A charcoal vessel in our compressor cabinet is exchanged on site with hand tools. Design the foot it stands on, 400 a year.

Datum: the vessel's axis at the cabinet floor, in mm.

- **Vessel:** 304 stainless, about 7 kg. Its domed bottom has a 120 crown radius, and its lowest point is 1 above the floor.
- **Ribs:** two upright plates, 3 thick, brace the vessel on the foot. They stand on the y axis, from 45 to 85 out on both sides.
- **Studs:** two M6 studs stand up from the floor at -26, ±77, and take nuts from above.
- **Way out:** with the nuts off, the vessel slides 9 toward -x, off a coupling, then 21 toward +y, out of a panel, and then lifts. The studs should guide both slides.
- **Obstacle:** a rubber mount, 34 across, stands on the floor at -39.3, 126.4. On it rests an arm of the compressor, 40 across and rounded about the same centre, from 14 to 26 above the floor.

Trucks shake the cabinet with bumps of 4 g.

Exchange decides the shape of this foot. As the vessel slides 9 mm and then 21 mm, the fixed studs trace an L in the foot, so two L-shaped slots guide it. They are 7 mm wide for the M6 studs. One long leg runs out through the foot's edge. That does the clamping no harm, since the nut clamps at the other end of the L. But its stud leaves the foot after 11 of the 21 mm, and the other stud alone guides the rest, so the vessel must be kept square by hand.

The plate reaches 85 mm to each side, enough to close round the studs and carry the ribs. After the 21 mm slide a straight edge would be at 106 mm, still 3 mm short of the rubber mount. The arm on that mount is closer: it begins at 126.4 - 20 = 106.4 mm. A straight edge would lift past it with only 0.4 mm to spare, less than the 0.5 mm of play at the slot's end, and could catch under it. So the edge at y = 85 is set back to 83 from x = -36 to -20, which gives 2.4 mm and leaves 2.5 mm of plate beside the slot. From there it slopes out to 85 again at x = -16, well before the rib.

The domed bottom sinks into a round hole of 61.4 mm and meets its upper edge, where it is welded. 

The foot is 5 mm plate, cut by laser in one pass and left flat. 304 stainless welds to the vessel and needs no paint. A 4 g bump lifts the vessel with 7 × 4 × 9.81 = 275 N. That pries the foot about its edge, 36 mm from the axis, so the two nuts hold 275 × 36 / 10 = 990 N.

The part in build123d (millimetres):

```python
"""Adsorber foot."""

from math import sqrt
from build123d import *

X = Vector(1, 0, 0)
Y = Vector(0, 1, 0)
SIDES = (-1, 1)
CUT = Mode.SUBTRACT
DECK = 74
CHASSIS_T = 3
FLOOR = DECK + CHASSIS_T
COUPLED = 8
HEAD_L = 64
CROWN_R = 120
ADSORBER_SEAM = 142
ADSORBER_STUDS = [Vector(-26, -77 * s) for s in SIDES]
ADSORBER_FOOT_T = 5
ADSORBER_FOOT_HALF = 85
ARM_RELIEF = 2  # sets the edge back where the foot lifts past the compressor's arm
ADSORBER_SLIDE, ADSORBER_DRAW, FOOT_SLOT = COUPLED + 1, 21, 7  # its ways off the inlet coupling and out of the panel

half = ADSORBER_FOOT_HALF
with BuildPart() as p:
    with BuildSketch() as plan:
        Polygon((-36, -half), (16, -half), (66, -30), (66, 30), (16, half), (-16, half), (-20, half - ARM_RELIEF), (-36, half - ARM_RELIEF), align=None)
        fillet(plan.vertices(), 4)
        sunk = FLOOR + ADSORBER_FOOT_T - (ADSORBER_SEAM - HEAD_L)
        Circle(sqrt(CROWN_R**2 - (CROWN_R - sunk) ** 2), mode=CUT)
        with Locations(*[at + X * ADSORBER_SLIDE for at in ADSORBER_STUDS]):  # the studs guide it into panel and coupling by these slots
            for leg in (X * -ADSORBER_SLIDE, Y * -ADSORBER_DRAW):
                SlotCenterPoint(leg / 2, leg, FOOT_SLOT, mode=CUT)
    extrude(amount=ADSORBER_FOOT_T)

result = p.part
```
